Four gear motors on a sailing drone, for wing, flap and two rudders, have the same output shaft. One pinion should fit them all.

- Datum: the shaft's shoulder.
- Shaft: 12 mm diameter, 21.5 mm long, with a key 4 mm wide and 20 mm long, rounded at its ends, whose top is 7.5 mm from the axis. An end screw with a 16 mm washer holds the pinion.
- Mating gears: module 2.5, 20°, at centre distances for 17 teeth.
- Their teeth lie 10 to 20 mm from the shoulder on the rudders, 8.5 to 20.5 on the wing, and 0 to 10 on the flap.
- Worst torque, at the flap: 30 N m rated, 39 N m when its overload clutch slips.
- Wing and flap gears run open in sea spray, unlubricated.
- 48 a year.

The gears lie far from the shoulder on three motors and close to it on the fourth. I put 13 mm of teeth at one end and a 28 mm hub of 9 mm at the other: turned round, the same pinion reaches the flap's gear. The total of 22 mm stands 0.5 mm past the shaft, so the end washer clamps it.

Open sea spray calls for stainless. I chose duplex 1.4462 for its strength, hard chromed on the teeth against wear. The blank is turned, its keyway broached to 7.8 mm from the axis, then the teeth are hobbed.

Strength is the tight point. At 30 N m the tooth force is 1.41 kN; on 10 mm of mesh the root sees about 1410 / (10 × 2.5 × 0.30) = 190 MPa, and the key's flank is similarly loaded. Annealed 316 yields near 205 MPa. When the clutch slips, the root reaches about 245 MPa. That is 20% past yield, so in annealed 316 the teeth can bend for good. Duplex 1.4462 yields at 450 MPa or more, so a slip takes the root to 245 / 450 = 54% of yield at most, and it stands sea spray at least as well. It is slower to broach and hob than 316, which matters little at 48 a year. A slip must still be rare, and I would test it first.

The model, in build123d:

```python
"""Pinion, of duplex stainless 1.4462, hard chromed on the teeth."""

import math
from functools import cache
from build123d import *

UP = (0, 0, 1)
SIDES = (-1, 1)


def polar(r, angle):
    return (r * math.cos(math.radians(angle)), r * math.sin(math.radians(angle)))


MODULE = 2.5
PINION_TEETH = 17
BACKLASH = 0.15
HOB_TIP = 0.3  # its radius, in modules: ISO 53 profile B
SERVO_SHAFT = 12
PINION_LONG = 22
PINION_KEYWAY = (4, 7.8)
PINION = ([(28, 9), (MODULE * (PINION_TEETH + 2), PINION_LONG - 9)], [(SERVO_SHAFT, PINION_LONG)], 0.4)
PRESSURE_ANGLE = 20


def stepped(steps, way, edge):
    """(r, z) along the outside (way 1) or the bore (way -1) of a turned piece, with its corners chamfered."""
    points, z = [], 0
    for k, (d, long) in enumerate(steps):
        sharp = [d > 0 and (not 0 <= j < len(steps) or way * (d - steps[j][0]) > 4 * edge) for j in (k - 1, k + 1)]
        points += [(d / 2 - way * edge, z), (d / 2, z + edge)] if sharp[0] else [(d / 2, z)]
        z += long
        points += [(d / 2, z - edge), (d / 2 - way * edge, z)] if sharp[1] else [(d / 2, z)]
    return points


def turn(shape):
    """Revolves a stepped outside and bore about Z."""
    outside, inside, edge = shape
    with BuildSketch(Plane.XZ) as half:
        Polygon(*stepped(outside, 1, edge), *stepped(inside or [(0, sum(long for _, long in outside))], -1, edge)[::-1], align=None)
    revolve(half.sketch, Axis.Z)


def toothed(module, teeth, backlash, gaps, first):
    """An involute wheel, or a fan of it, with so many tooth gaps from the angle first on."""
    pitch_r, alpha = module * teeth / 2, math.radians(PRESSURE_ANGLE)
    base, tip, root = pitch_r * math.cos(alpha), pitch_r + module, pitch_r - 1.25 * module
    involute = lambda a: math.tan(a) - a
    half_gap = lambda r: math.degrees((math.pi * module / 2 + backlash) / (2 * pitch_r) - involute(alpha) + involute(math.acos(min(base / r, 1))))
    nose = HOB_TIP * module
    sunk = pitch_r - root - nose
    aside = (math.pi * module / 2 + backlash) / 2 - sunk * math.tan(alpha) - nose / math.cos(alpha)

    def rounding(slant):  # radius and angle of the point that the hob's tip cuts at that slant
        roll = sunk / math.tan(slant)
        x, y = roll + nose * math.cos(slant), pitch_r - sunk - nose * math.sin(slant)
        return math.hypot(x, y), math.degrees(math.atan2(x, y) - (roll - aside) / pitch_r)

    fillet_points = [rounding(math.radians(slant)) for slant in (90, 60, 40, 28, PRESSURE_ANGLE)]
    (_, foot), (start, _) = fillet_points[0], fillet_points[-1]
    flank_points = fillet_points[-1:] + [(r, half_gap(r)) for r in (start + (tip - start) * f for f in (0.15, 0.4, 0.7, 1))]
    step, edges = 360 / teeth, []
    for a in (first + k * step for k in range(gaps)):
        edges += [Edge.make_spline([Vector(polar(r, a + s * half)) for r, half in points]) for s in SIDES for points in (fillet_points, flank_points)]
        edges += [Edge.make_three_point_arc(polar(root, a - foot), polar(root, a), polar(root, a + foot)),
                  Edge.make_three_point_arc(polar(tip, a + half_gap(tip)), polar(tip, a + step / 2), polar(tip, a + step - half_gap(tip)))]
    if gaps < teeth:
        edges += [Edge.make_line((0, 0), polar(tip, a - half_gap(tip))) for a in (first, first + gaps * step)]
    wheel = Face(Wire.combine(edges)[0])
    return wheel if wheel.normal_at().Z > 0 else -wheel


@cache
def make_pinion():
    hub, face = (long for _, long in PINION[0])
    with BuildPart() as pinion:
        turn(PINION)
        with BuildSketch(Plane.XY.offset(hub)):
            Circle(PINION[0][1][0])
            add(toothed(MODULE, PINION_TEETH, BACKLASH, PINION_TEETH, 180 / PINION_TEETH), mode=Mode.SUBTRACT)
        extrude(amount=face, dir=UP, mode=Mode.SUBTRACT)
        Box(PINION_KEYWAY[1], PINION_KEYWAY[0], PINION_LONG, align=(Align.MIN, Align.CENTER, Align.MIN), mode=Mode.SUBTRACT)
    return pinion.part


result = make_pinion()
```
